In an air hammer, a loose plastic disc, 18 mm across and 2 mm thick, flips 0.7 mm between two seats to reverse the piston. You design the rear seat, the lid of the valve.

Datum: the flat rear face of the valve case, which is 31.2 mm across with an 18.2 mm chamber for the disc. The disc's rear face lies in this plane when it rests on the lid. The case has two 3.5 mm return holes on a 24.5 mm circle. Square to them, two dowels on a 25.1 mm circle stand out 3.8 mm. They are 2 mm slotted spring pins to ISO 8752, pressed in from the rear.

Behind the lid is a flat ground floor with a shallow recess 10 mm wide in its middle. The whole stack is clamped by a thread. Line air at 6.3 bar surrounds it in a 33.4 mm bore.

When the disc moves forward, line air must flow past its rear face, through the seat's centre, to both return holes. The feed must be narrower than the passage behind it. 20,000 a year.

The disc taps this seat over 40 times a second and both faces must seal without gaskets. I use 16MnCr5, turned, milled, case hardened and ground flat. The lid is 31.2 mm across, like the case, and 6 mm thick.

The seat is a ring from 7 to 9 mm round the centre hole. A groove 1.5 mm deep surrounds it out to 18.6 mm, so line air reaches the disc's whole outer face. Two slots from the rim, each 3 × 1.25 mm, feed the groove. Together they have 7.5 mm² against 19 mm² in the two return holes, so pressure at the disc falls when that side opens to exhaust.

On the back, one milled slot, 3.5 mm wide and 3 mm deep, joins the centre hole to both return holes. The clamped floor closes it, which saves cross drilling and plugs.

The dowel holes are 2.5 mm. A 2 mm spring pin is 2.3 to 2.4 mm wide before it is pressed in, and the end that stands out of the case stays near that, so in a 2.2 mm hole it could be 0.2 mm too wide and hold the lid off its ground face. At 2.5 mm the dowels still align the lid, and 1.8 mm of wall is left to the rim.

CAD program (CadQuery, mm):

```python
"""Valve lid."""

import cadquery as cq

CYLINDER_D = 19
VALVE_D = 31.2
LID_L = 6
VALVE_PORT_D = 7
VALVE_SEAT_D = 9
HOLE_CIRCLE = 24.5
RETURN_D = 3.5
DOWEL_HOLE = 2.5  # clears the standing end of a 2 mm spring pin, up to 2.4 mm wide
DOWEL_CIRCLE = (CYLINDER_D + VALVE_D) / 2  # the case's dowels, midway between the 19 mm cylinder bore and the rim
LID_GROOVE_D, LID_GROOVE_L, LID_SLOT_L = 18.6, 1.5, 3
FEED_ANGLE = 45
LID_FEED_W = 3
LID_FEED_L = 1.25


def valve_holes(length, dowel_hole):
    """Two return holes on x, two dowel holes on y."""
    return (
        cq.Workplane("XY")
        .pushPoints([(-HOLE_CIRCLE / 2, 0), (HOLE_CIRCLE / 2, 0)])
        .circle(RETURN_D / 2)
        .extrude(length)
        .pushPoints([(0, -DOWEL_CIRCLE / 2), (0, DOWEL_CIRCLE / 2)])
        .circle(dowel_hole / 2)
        .extrude(length)
    )


lid = cq.Workplane("XY").circle(VALVE_D / 2).circle(VALVE_PORT_D / 2).extrude(LID_L)
groove = cq.Workplane("XY").circle(LID_GROOVE_D / 2).circle(VALVE_SEAT_D / 2).extrude(LID_GROOVE_L)
feeds = (
    cq.Workplane("XY")
    .polarArray(HOLE_CIRCLE / 2, FEED_ANGLE, 360, 2)
    .rect(8, LID_FEED_W)
    .extrude(LID_FEED_L)
)
slot = (
    cq.Workplane("XY")
    .workplane(offset=LID_L - LID_SLOT_L)
    .slot2D(HOLE_CIRCLE + RETURN_D, RETURN_D)
    .extrude(LID_SLOT_L)
)

result = lid.cut(groove).cut(feeds).cut(slot).cut(valve_holes(LID_L, DOWEL_HOLE))
```
